Residents touch a key to a small socket beside a door handle. This plate carries the socket on the door's outer face and covers the hole behind it.

It meets:
- the socket: M16 x 1 thread, 22 mm flange in front, held by a nut 19 mm across flats from behind;
- the door: a 24 mm hole for that nut, centred on the socket, and four M4 threads at 30 mm across and 48 mm up, also centred;
- M4 pan-head screws, 8 mm across the head.

It must be easy to find against a light door, stand rain and daily knocks from keys, and come off with the socket for service. Room on the door is 60 x 80 mm. 800 a year.

For service the socket should be nutted to the plate first and the pair then screwed on, so the plate has to carry the socket by itself. I use 3 mm S235. It bridges the door's 24 mm hole without support, and the nut disappears into that hole.

The plate is 42 x 60 mm with 2 mm corners. That leaves 6 mm from the screw centres to every edge, so the 8 mm heads stay 2 mm inside the outline. The middle hole is 16.3 mm, a close fit on the M16 thread, and the socket's flange covers it. The screw holes are 4.5 mm.

All of it is one laser-cut outline with no bends. The edges are tumbled, since sharp ones would cut fingers and shed their paint. A black powder coat makes the plate stand out from the light door.

The part in CadQuery (millimetres):

```python
"""Reader plate."""

import cadquery as cq

PLATE = 3.04
CLEAR = {4: 4.5, 5: 5.5, 6: 6.6, 8: 9, 12: 13}  # clearance holes, ISO 273
READER_W = 42
READER_H = 60
READER_HOLES = [(x, z) for x in (-15, 15) for z in (-24, 24)]
SOCKET_D = 16
w = READER_W
h = READER_H
t = PLATE
r = 2

result = (
    cq.Workplane("XY")
    .rect(w, h)
    .extrude(t)
    .edges("|Z")
    .fillet(r)
    .faces(">Z")
    .workplane(origin=(0, 0, t))
    .hole(SOCKET_D + 0.3)
    .faces(">Z")
    .workplane(origin=(0, 0, t))
    .pushPoints(READER_HOLES)
    .hole(CLEAR[4])
)
```
